- Keeps rain and dust out of a drone's electronics bay, between the deck and a removable lid.
- The deck's opening is 208 by 524 mm with 8 mm corners.
- The lid is a flat 2 mm aluminium sheet, 228 by 556 mm with 10 mm corners, on the same centre.
- M3 screws pass through at (±90, ±270) and (±109, ±90), so they are up to 181 mm apart. Their threads go right through the 3 mm deck into the bay.
- The lid comes off for service and must seal again.
- Both faces are flat and anodised; 0 to 40 °C, vibration.
- 60 a year.

A thin lid with screws 180 mm apart would bow over a stiff gasket, so the seal has to be soft. I choose closed-cell foam, which does not soak up water. It is 2 mm thick and squeezed to 1.4 mm: 30 % of travel to take up unevenness, under a light load.

The ring fills the whole land between the opening and the lid's edge, 10 mm along the sides and 16 mm at the ends. The screw holes of 5 mm lie in the middle of it, so even on the narrow sides 2.5 mm of foam remains on each side of a hole. Cut in one piece, it has no joints at the corners to leak. A laser cuts it from sheet, which needs no die for 60 a year.

A hole of 3.4 mm would pass the screw, but foam alone cannot stop the lid at 1.4 mm: a tightened screw would crush the foam around it, and one left slack would work loose in the vibration. So each of the eight holes takes a metal spacer 5 mm across, with a bore of 3.2 mm and 1.4 mm high, and the screw is tightened down on that. Rain could also creep under a screw's head and down its thread into the bay, past the foam, so a rubber-bonded sealing washer goes under each head.

The part in CadQuery (millimetres):

```python
"""Lid seal."""

import cadquery as cq

LID_W = 228
LID_L = 556
LID_SCREWS = ((90, 270), (109, 90))
HATCH = (104, 262)
SEAL_T = 2
SPACER_D = 5  # a metal spacer round each screw, 1.4 high, stops the lid and sets the squeeze
QUARTERS = [(1, 1), (-1, 1), (-1, -1), (1, -1)]


def four(x, y):
    return [(sx * x, sy * y) for sx, sy in QUARTERS]


LID_HOLES = [p for at in LID_SCREWS for p in four(*at)]

hatch = (
    cq.Workplane("XY")
    .rect(2 * HATCH[0], 2 * HATCH[1])
    .extrude(SEAL_T)
    .edges("|Z")
    .fillet(8)
)

seal = (
    cq.Workplane("XY")
    .rect(LID_W, LID_L)
    .extrude(SEAL_T)
    .edges("|Z")
    .fillet(10)
    .cut(hatch)
)

spacers = cq.Workplane("XY").pushPoints(LID_HOLES).circle(SPACER_D / 2).extrude(SEAL_T)
seal = seal.cut(spacers)

result = seal
```
